This piece carries the steering tiller at the tail of a pallet stacker. Datum: x from the fork heel toward the tail, y from the middle, z from the floor.
- It joins the inside of the rear skirt, whose inner face runs (670, ±392), (740.7, ±392) with radius 112, (904, ±147.6) with radius 292. The skirt's top is at z = 295.
- A swivel bearing, 66 across, hangs under it at x = 870, top face at z = 287. Its 40 mm spindle passes through; four M5 threads lie on a 55 circle at 45°.
- A yoke 78 across turns above it at z = 298.
- The drive unit sweeps a radius of 142 about x = 675 at this height.
- A hood's foot stands just above, at x = 823 in the middle and 777 at y = ±290; the gap below it should be closed.
- A driver pulls with 300 N, 800 mm higher up.
- Dry, indoors; 120 a year.

A 300 N pull 800 mm up is 240 Nm. Two of the bearing's screws pull on the plate and the opposite edge of its housing presses, 52 mm apart, so each of these forces is about 4.6 kN. An 8 mm plate of S355 between z = 287 and 295 takes this, welded along the skirt's whole inner curve. It is one flat laser-cut blank, so its outline can follow the skirt exactly. Behind the bearing the housing ends 1 mm from the skirt, so a fillet underneath would keep it off the plate. The plate's top edge therefore has a 4 mm bevel there, 60 mm long; the seam is laid in it from above and ground flush, clear of the yoke.

The front edge is set by two things. It reaches forward under the hood's foot, to x = 800 beside the middle and tapering into narrow horns along the sides. Then an arc of 147 mm radius is cut out round the steering axis, which leaves 5 mm to the turning drive unit. Between that arc and the spindle hole 27 mm of plate remain.

The spindle hole is 42 mm, 1 mm clear all round. The four screw holes are countersunk, because the yoke turns only 3 mm above the plate and covers them.

CAD program (build123d, mm):

```python
"""Tiller shelf."""

from functools import cache
from math import cos, radians, sin
from build123d import *

UP = (0, 0, 1)
CLEAR = {3: 3.4, 4: 4.5, 5: 5.5, 6: 6.6, 8: 9, 10: 11, 12: 13.5, 16: 17.5}


def spot(x, y, z, way=UP):
    """A place whose z axis points out of the work."""
    return Location(Plane((x, y, z), z_dir=way))


def circle_of(diameter, count, z, start=0, way=UP):
    return [spot(diameter / 2 * cos(a := radians(start + k * 360 / count)), diameter / 2 * sin(a), z, way) for k in range(count)]


HALF, PLATE_T = 400, 8
INSIDE = HALF - PLATE_T
SKIRT_Z = (128, 295)
SKIRT_X = 670
TAIL_X = 912
TAIL = [(745, HALF, 120), (TAIL_X, 150, 300)]
SHELF_EDGE = [(SKIRT_X, INSIDE), (SKIRT_X, 384), (757, 290), (790, 190), (800, 100)]
STEER_X = 675
SWEEP_R = 147
TILLER_X = 870
SPINDLE_D = 40
SWIVEL_SCREWS = [Pos(TILLER_X, 0, 0) * p for p in circle_of(55, 4, SKIRT_Z[1], 45)]
SEAM_BEVEL = (4, 60)  # behind the bearing the seam is laid from above, and ground flush under the yoke: depth, length


def level(z=0):
    return Plane.XY.offset(z)


def mirrored(half):
    """A line from the near side round the tail to the far side, from its far half."""
    return [(x, -y, *r) for x, y, *r in half] + half[::-1]


def outline(points):
    """A polygon; a third number rounds that corner."""
    with BuildSketch() as sketch:
        Polygon(*[p[:2] for p in points], align=None)
        for x, y, *radius in points:
            if radius and radius[0]:
                fillet(sketch.vertices().sort_by_distance((x, y, 0))[0], radius[0])
    return sketch.sketch


def disc(diameter, u=0, v=0):
    with BuildSketch() as sketch:
        with Locations((u, v)):
            Circle(diameter / 2)
    return sketch.sketch


def shifted(points, gap):
    """The line that runs at this gap on the left of an open polygon."""
    ways = [(Vector(*b[:2]) - Vector(*a[:2])).normalized() for a, b in zip(points, points[1:])]
    line = []
    for (x, y, *radius), before, after in zip(points, [ways[0], *ways], [*ways, ways[-1]]):
        step = (before + after) * (gap / (1 + before.dot(after)))
        line.append((x - step.Y, y + step.X, *[r - gap * (1 if before.cross(after).Z > 0 else -1) for r in radius]))
    return line


def rod(diameter, z0, z1, places=(Location(),), mode=Mode.ADD):
    with Locations(*[place * Pos(0, 0, (z0 + z1) / 2) for place in places]):
        Cylinder(diameter / 2, abs(z1 - z0), mode=mode)


def holes(places, diameter, depth, start=0):
    """Holes from start to start + depth under each place."""
    rod(diameter, -start, -start - depth, places, Mode.SUBTRACT)


def countersunk(places, thread, depth):
    holes(places, CLEAR[thread], depth)
    head = 2.24 * thread + 0.2
    with Locations(*[place * Pos(0, 0, -head / 4) for place in places]):
        Cone(0, head / 2, head / 2, mode=Mode.SUBTRACT)


@cache
def make_tiller_shelf():
    rim = shifted(mirrored([(SKIRT_X, HALF), *TAIL]), PLATE_T)
    (bevel, length), end, top = SEAM_BEVEL, TAIL_X - PLATE_T, SKIRT_Z[1]
    with BuildPart() as shelf:
        with BuildSketch(level(SKIRT_Z[1] - PLATE_T)):
            add(outline([*rim, *mirrored(SHELF_EDGE[1:])[::-1]]))
            add([disc(2 * SWEEP_R, STEER_X), disc(SPINDLE_D + 2, TILLER_X)], mode=Mode.SUBTRACT)
        extrude(amount=PLATE_T)
        countersunk(SWIVEL_SCREWS, 5, PLATE_T)
        extrude(Plane.XZ * outline([(end - bevel, top), (end, top - bevel), (end + bevel, top + bevel)]), length / 2, both=True, mode=Mode.SUBTRACT)
    return shelf.part


result = make_tiller_shelf()
```
